Flexible strips on a vacuum robot's brush roller have to wipe the floor and throw dirt back into the duct. The roller turns at 1,200 rpm with its axis 20 mm up, in a hood of radius 21.3. Each half of the roller, 76 mm long, has straight grooves 1.6 mm wide, from radius 9.9 to 12.5, which lean 5.5° into a V and run to 74 mm from the middle. At the V's point the groove is 3.5 mm off the roller's centreline. A guard bar 4 mm wide crosses under the roller 26 mm from its middle, with its top 15.5 mm below the axis. Each roller takes four strips, so 200,000 are needed a year. They meet grit, hair and damp.

A flat strip is enough, because the groove gives it its lean. At 200,000 a year it is die-cut from 1.5 mm sheet of nitrile rubber, which resists wear and grease and needs no mould.

It is 72 long, and starts 1 mm from the roller's middle so that the two strips of a V do not push each other out. From the groove's floor at 9.9 it reaches to 20. Being 3.5 off centre at the point of the V, its edge comes out to about 20.4 there: it wipes the floor by 0.4 and still clears the hood by 0.9. Of its height, 2.6 is bonded in the groove and 7.5 is free to bend.

A notch 6.4 wide lets the guard's bar pass, with 1.2 on the side toward the roller's middle and, because the strip leans, 1.0 on the other. Its floor at 14.8 stays about 0.6 from the bar, and its corners are rounded so that they do not tear.

The part in CadQuery (millimetres):

```python
"""Blade."""

import cadquery as cq

ROLLER_R = 20
RIDGE = (9.9, 12.5)
BLADE = (72, 1.5)
BAR_Y = 26
BAR_W = 4
BAR_NOTCH = 14.8
FAR = 200

# x along the strip from the roller's middle, y out from its axis; the notch passes a bar of the guard.
strip = (
    cq.Workplane("XY")
    .box(BLADE[0], ROLLER_R - RIDGE[0], BLADE[1], centered=(False, False, True))
    .translate((1, RIDGE[0], 0))
)
notch = (
    cq.Workplane("XY")
    .box(BAR_W + 2 * 1.2, FAR - BAR_NOTCH, BLADE[1], centered=(True, False, True))
    .edges("|Z")
    .fillet(0.8)
    .translate((BAR_Y, BAR_NOTCH, 0))
)

result = strip.cut(notch)
```
